In a guitar tuner, a button turns this shaft, which drives the string post's wheel. Heights run from the post's axis, positive towards the button.

- Wheel: 18 teeth, module 0.5, 20 degrees, 10.5 mm outside; axis 7.5 mm away. One shaft turn moves it one tooth; left-hand thread.
- The wheel must never drive the shaft. Greased friction is about 0.1.
- Housing: 6.5 mm bore from its open end at -7.6 mm, then a 4.5 mm bore from +7 to +15.7 mm. The shaft enters from the open end.
- A 0.5 mm thrust washer lies against the step at +7 mm, in a seat 6.3 mm across and 0.6 mm deep.
- Drag washers fill +15.7 to +17.65 mm; the upper one, from +17.3 mm, must turn with the shaft.
- Button: socket 4.5 mm across, flats 3.5 mm apart, floor at +24.15 mm. Its M2.5 screw reaches down to +19.35 mm and must always be able to tighten the washers.
- Loads: 100 N endways, 0.15 N m.
- 300,000 a year.

The wheel rolls at a radius of 4.5 mm, which leaves 3.0 mm for the worm. One start of module 0.5 gives a lead angle of 4.8 degrees there, under the friction angle of about 6, so the wheel cannot drive it.

Worm and stem are one piece of free-cutting steel, nickel plated. Journals and worm are turned in one chucking, which keeps them in line. Grooves 4.1 mm across let the tool run out at both ends of the thread. The worm is 6.4 mm across and 6.6 mm long; the wheel dips into it over about 6 mm.

A 6.47 mm journal fills the bore's open end, and a 4.47 mm stem runs in the neck. The shoulder at +6.5 mm is 6.2 mm across, so that it enters the seat and meets the thrust washer.

Flats 3.48 mm apart start at +16.8 mm, below the upper washer. The stem ends at +23.65 mm, 0.5 mm short of the socket floor, so the screw can still tighten. Its tapped hole is 6 mm deep and gives 4.3 mm of thread.

CAD program (build123d, mm):

```python
"""Worm shaft. At z = 0 a crest of the worm faces along x."""

from math import pi, radians, tan
from build123d import *

MODULE = 0.5
PRESSURE_ANGLE = 20
WORM_PITCH_D = 5.5
WORM_ROOT_D = WORM_PITCH_D - 2.5 * MODULE
LEAD = pi * MODULE
GROOVE_FLOOR = LEAD / 2 - 2.5 * MODULE * tan(radians(PRESSURE_ANGLE))
PLAY, FLATS_PLAY = 0.03, 0.02  # the shaft's nickel takes up 0.01 of each
DRIVE_D = 4.5
DRIVE_FLATS = 3.5
NOSE_D = 3.1  # narrower than the flats, so that the stem's end finds the button's socket at any angle
NOSE_L = (DRIVE_D - PLAY - NOSE_D) / 2
CHAMFER = 0.2
SCREW_D, SCREW_PITCH = 2.5, 0.45
TAP_DEPTH, DRILL_DEPTH, TAP_MOUTH_D = 6, 7.5, 2.7
TAP_DRILL_D = SCREW_D - SCREW_PITCH
NECK_TOP = 15.7
WORM_BORE_D = 6.5
STEP_Z = 7
FRICTION_H = 1.6
SPRING_H = 0.35
THRUST_D, THRUST_T = 6.2, 0.5
BUTTON_SEAT = -7.9
SOCKET_DEPTH = 6.5
FRICTION_TOP = NECK_TOP + FRICTION_H
BUTTON_Z = FRICTION_TOP + SPRING_H - BUTTON_SEAT
WORM_D, WORM_L, RUN_OUT_D, RUN_OUT_L = 6.4, 6.6, 4.1, 2.15
WORM_CHAMFER = 0.5
SHAFT_END = -7.3
SHOULDER_Z = STEP_Z - THRUST_T
DRAG_GAP = 0.5  # the stem ends short of the socket's floor, so that the screw sets the drag
STEM_TOP = BUTTON_Z + BUTTON_SEAT + SOCKET_DEPTH - DRAG_GAP
FLATS_FROM = FRICTION_TOP - DRAG_GAP  # the flats run on past the spring washer by as much


def slope(angle):
    return tan(radians(angle))


def tapped_hole():
    """An M2.5 hole from z = 0 upward, with its countersink and drill point."""
    r, core = SCREW_D / 2, TAP_DRILL_D / 2
    with BuildPart() as hole:
        with BuildSketch(Plane.XZ):
            Polygon((0, 0), (TAP_MOUTH_D / 2, 0), (r, TAP_MOUTH_D / 2 - r), (r, TAP_DEPTH), (core, TAP_DEPTH),
                    (core, DRILL_DEPTH), (0, DRILL_DEPTH + core / slope(59)), align=None)
        revolve()
    return hole.part


stem, journal, core = (DRIVE_D - PLAY) / 2, (WORM_BORE_D - PLAY) / 2, RUN_OUT_D / 2
run_out = WORM_L / 2 + RUN_OUT_L
depth = (WORM_BORE_D - WORM_ROOT_D) / 2
with BuildPart() as turn:
    with BuildSketch(Plane.XZ), Locations((WORM_ROOT_D / 2, 0)):
        Trapezoid(GROOVE_FLOOR + 2 * depth * slope(PRESSURE_ANGLE), depth, 90 - PRESSURE_ANGLE,
                  rotation=90, align=(Align.CENTER, Align.MAX))
    sweep(path=Edge.make_helix(LEAD, LEAD, WORM_ROOT_D / 2, lefthand=True), is_frenet=True)
with BuildPart() as shaft:
    # Worm
    Cylinder(WORM_D / 2, WORM_L, rotation=(0, 0, 90))
    chamfer(shaft.edges().filter_by(GeomType.CIRCLE), WORM_CHAMFER)
    for i in range(-2, 3):
        add(Pos(0, 0, (i - 0.5) * LEAD) * turn.part, mode=Mode.SUBTRACT)
    # End journal, run-outs, thrust shoulder and stem
    with BuildSketch(Plane.XZ):
        Polygon((0, SHAFT_END), (journal - CHAMFER, SHAFT_END), (journal, SHAFT_END + CHAMFER),
                (journal, -run_out - CHAMFER), (journal - CHAMFER, -run_out), (core, -run_out), (core, run_out),
                (THRUST_D / 2, run_out), (THRUST_D / 2, SHOULDER_Z), (stem, SHOULDER_Z),
                (stem, STEM_TOP - NOSE_L), (NOSE_D / 2, STEM_TOP), (0, STEM_TOP), align=None)
    revolve()
    # Flats for the button, and the hole for its screw
    with BuildSketch(Plane.XY.offset(STEM_TOP)), GridLocations(0, DRIVE_FLATS - FLATS_PLAY + WORM_D, 1, 2):
        Rectangle(WORM_D, WORM_D)
    extrude(amount=FLATS_FROM - STEM_TOP, mode=Mode.SUBTRACT)
    add(Location((0, 0, STEM_TOP), (180, 0, 0)) * tapped_hole(), mode=Mode.SUBTRACT)

result = shaft.part
```
